A supply cable climbs from a travelling machine, goes half round one sheave, then a quarter round a second that lays it in a gutter. One bracket must hold both sheaves at right angles.

Datum: the first sheave's axis where it meets its mounting face; y is up, z points away from that sheave.
- Both sheaves are 160 mm across, each on an M8 axle, with the groove 23.2 mm from its mounting face.
- Second sheave: axis along x, at y = -113, z = 48.8, on a face at x = 48.8 that looks toward +x.
- An M6 bolt 86 mm from each axis keeps the cable in: above the first sheave, below the second.
- An aluminium arm, 30 mm square, rises to the head at 36°. Its end, cut upright and so 37 mm high, stands behind the first face, centred at x = -12, y = -46, and is welded on.
- Cable pull: up to 135 N.
- Nothing may stand higher than y = 140.
- Ten a year, in damp air.

Two faces at right angles suit one bent sheet: a single bend fixes the angle between the sheaves, where two welded plates would need a jig. I laser-cut it from 6.35 mm 5052, which takes a bend of 10 mm radius without cracking and welds to the arm.

The half turn doubles the pull, so the first sheave loads its axle with 270 N, about 26 mm from the middle of the sheet. That is 7.1 N m. Across the 9 mm axle hole 43 mm of width is left, and the stress is 25 MPa.

The second sheave asks more. The cable pulls its axle up and toward +z with 135 N each way, and the first face carries that to the arm. At the arm's lower corner, x = 3 and y = -64, it makes 12.8 N m about x and 9.3 N m about y, together 15.8 N m on 62 mm of width. The weld softens 5052 there to a yield of about 65 MPa. A 4.76 mm sheet would be stressed to 68 MPa and could yield at full pull; 6.35 mm brings that down to 38 MPa. The sheet's thickness lies behind both mounting faces, so I ask the arm's designer to set the arm's end back 1.6 mm, from z = 4.76 to z = 6.35.

The rest of the outline follows the points it has to hold. The first face narrows upward to a 20 mm tip round the keeper bolt's hole, and its top is at y = 96. Lower down it widens to back the arm's end. The bent side has its axle hole at y = -113 and a tail down to the second keeper at y = -199. The bend joins the faces over a height of 50 mm.

CAD program (CadQuery, mm):

```python
"""Sheave head. The origin is the first sheave's axis on its mounting face, z = 0; y is up, z points away from that sheave, and x toward the second one."""

import math
import cadquery as cq

T5 = 4.76
T6 = 6.35  # this head's sheet; the arm's end meets its back
BEND_R = 10
CLEAR = {6: 6.6, 8: 9}
BELT_LINE = 28
AXLE_LINE = BELT_LINE - T5  # from a mounting face to its sheave's groove
SUPPLY_R = 72
KEEPER_R = 86
SUPPLY_X = 1420
GUTTER_X = SUPPLY_X - 2 * SUPPLY_R
TOP_SHEAVE = (SUPPLY_X - SUPPLY_R, 3810)
LAY_SHEAVE_Y = 3697
LAY_FACE = GUTTER_X + AXLE_LINE

# From the start of a bend to the corner in which its outer faces would meet.
setback = BEND_R + T6

edge, lay = TOP_SHEAVE[0] - LAY_FACE - setback, LAY_SHEAVE_Y - TOP_SHEAVE[1]
plate = (
    cq.Workplane("XY")
    .polyline([(edge, lay - 25), (edge, lay + 25), (edge - 6, lay + 25), (22, 0), (10, KEEPER_R + 10), (-10, KEEPER_R + 10), (-34, -20), (-34, lay + 40), (10, lay - 25)])
    .close()
    .moveTo(0, 0).circle(CLEAR[8] / 2)
    .moveTo(0, KEEPER_R).circle(CLEAR[6] / 2)
    .extrude(T6)
)

c = math.sqrt(0.5)
bend = (
    cq.Workplane("XZ", origin=(edge, lay, 0))
    .moveTo(0, 0)
    .threePointArc((setback * c, setback * (1 - c)), (setback, setback))
    .lineTo(BEND_R, setback)
    .threePointArc((BEND_R * c, setback - BEND_R * c), (0, T6))
    .close()
    .extrude(25, both=True)
)

axis = SUPPLY_R - AXLE_LINE
corners = [(lay + 25, setback), (lay + 25, axis + 20), (lay - KEEPER_R - 10, axis + 10), (lay - KEEPER_R - 10, axis - 10), (lay - 25, axis - 22), (lay - 25, setback)]
side = (
    cq.Workplane("YZ", origin=(edge + BEND_R, 0, 0))
    .polyline(corners)
    .close()
    .moveTo(lay, axis).circle(CLEAR[8] / 2)
    .moveTo(lay - KEEPER_R, axis).circle(CLEAR[6] / 2)
    .extrude(T6)
)

result = plate.union(bend).union(side)
```
